- Covers a belt drive in the flank of a robot's forearm. The left and right flanks have the same rim, which is symmetric about the forearm's centreline. 8,000 a year.
- Datum: wrist axis, X forward, heights from the rim. The rim's outline joins these arcs by tangents: R34.5 about (0, 0); R32 about (-180, ±11); shallow flanks of R200 about (-108, ±156), each bulging across the centreline to 44 mm on the far side.
- M3 threads in the rim at (-206.5, 0), (-137.5, ±38) and (-45, ±33.5).
- Under it turn a pulley on the wrist axis, 38 mm across and 12.5 high, and a motor pulley, 26 across and 13.5 high. The latter is at X -115 on one flank and X -160 on the other.
- A 1.5 mm foam gasket on the rim must be squeezed to 1 mm.
- Hosed down, knocked against fixtures, opened to reach the belts.

Since both rims are alike and symmetric, one cover symmetric about the centreline fits either flank. That doubles the run of a single die, which suits die casting in A380 with 2.5 mm walls.

The motor pulley sets the height. The dome rises 17 mm; with the gasket's 1 mm and less the wall, there are 15.5 mm inside, 2 mm over the pulley. The full height spans both motor positions. The edge is rounded over 22 mm, which gives draft and lets the cover glance off fixtures.

Five M3 screws sit in notches 6.5 mm wide, open to the outside and drafted 3 degrees, so a driver reaches them straight on and no head stands proud. Their seats are 4 mm thick. Below each, a 5.6 mm foot, 1 mm high, lands on the forearm and limits the gasket's squeeze. After casting the cover is drilled and painted.

CAD program (FreeCAD, mm):

```python
"""Forearm cover. The origin lies 340 mm behind the wrist axis, and 1 mm above the rim, at the cover's edge; X is forward and Z outward."""

import math
import FreeCAD as App
import Part
from FreeCAD import Vector

FOREARM_LENGTH = 340
COVER_WALL = 2.5
GASKET = 1
CHEEK_OUTLINE = [(160, -11, 32), (232, 156, 200), (FOREARM_LENGTH, 0, 34.5), (232, -156, 200), (160, 11, 32)]
CHEEK_CROWN, CHEEK_ROUNDING = 17, 22
EAR = 4  # height of the covers' screw seats
COVER_FOOT = {3: 5.6, 4: 7}  # under each seat, by screw size
CHEEK_SCREWS = [(133.5, 0, 180), (202.5, -38, 270), (295, -33.5, 275), (295, 33.5, 85), (202.5, 38, 90)]
CLEAR = {3: 3.4, 4: 4.5, 5: 5.5}


def band(circles, inset=0):
    """The closed outline of tangents and arcs that runs anticlockwise round circles (x, y, radius)."""
    rings = [(Vector(x, y, 0), r - inset) for x, y, r in circles]
    spans = []
    for (a, ra), (b, rb) in zip(rings, rings[1:] + rings[:1]):
        turn = math.atan2((b - a).y, (b - a).x) - math.acos((ra - rb) / (b - a).Length)
        out = Vector(math.cos(turn), math.sin(turn), 0)
        spans.append((a + out * ra, b + out * rb, turn))
    edges = []
    for (start, end, turn), (onward, _, next_turn), (centre, r) in zip(spans, spans[1:] + spans[:1], rings[1:] + rings[:1]):
        half = turn + (next_turn - turn) % (2 * math.pi) / 2
        middle = centre + Vector(math.cos(half), math.sin(half), 0) * r
        edges += [Part.LineSegment(start, end).toShape(), Part.Arc(end, middle, onward).toShape()]
    return Part.Wire(edges)


def dome(circles, crown, rounding, wall=0):
    """A cover's body on a band's outline, rising along Z; with wall, the room under it."""
    wires = []
    for rise, draw_in in ((0, 0), (0.25, 0.02), (0.5, 0.08), (0.7, 0.19), (0.85, 0.35), (0.945, 0.56), (0.987, 0.78), (1, 1)):
        wire = band(circles, wall + (rounding - wall) * draw_in)
        wires.append(wire.translated(Vector(0, 0, (crown - wall) * rise)))
    return Part.makeLoft(wires, True, False, False, 8)


def notched(body, screws, d, floor):
    """A cover's body with a drafted notch over each screw."""
    for x, y, way in screws:
        wires = []
        for z in (floor, 50):
            wire = band([(0, 0, d / 2), (20, 0, d / 2 + 2)], (EAR - z) * math.tan(math.radians(3)))
            place = App.Placement(Vector(x, y, z), App.Rotation(Vector(0, 0, 1), way))
            wires.append(wire.transformed(place.toMatrix()))
        notch = Part.makeLoft(wires, True, True)
        floor_edges = [e for e in notch.Edges if abs(e.CenterOfMass.z - floor) < 1e-4]
        body = body.cut(notch.makeFillet(0.5, floor_edges))
    return body


def cover_bodies(outer, room, screws, size):
    """A cover's outside, with a foot under each screw that sets the gasket's squeeze, and the room under it."""
    notch = 1.5 * size + 2
    feet = [Part.makeCylinder(COVER_FOOT[size] / 2, GASKET, Vector(x, y, -GASKET)) for x, y, _ in screws]
    outside = notched(outer, screws, notch, EAR).multiFuse(feet)
    return outside, notched(room, screws, notch + 2 * COVER_WALL, -1)


outer, room = (dome(CHEEK_OUTLINE, CHEEK_CROWN, CHEEK_ROUNDING, wall) for wall in (0, COVER_WALL))
bodies = cover_bodies(outer, room, CHEEK_SCREWS, 3)

part = bodies[0].cut(bodies[1])
for x, y, _ in CHEEK_SCREWS:
    part = part.cut(Part.makeCylinder(CLEAR[3] / 2, GASKET + EAR, Vector(x, y, -GASKET)))

result = part
Part.show(result)
```
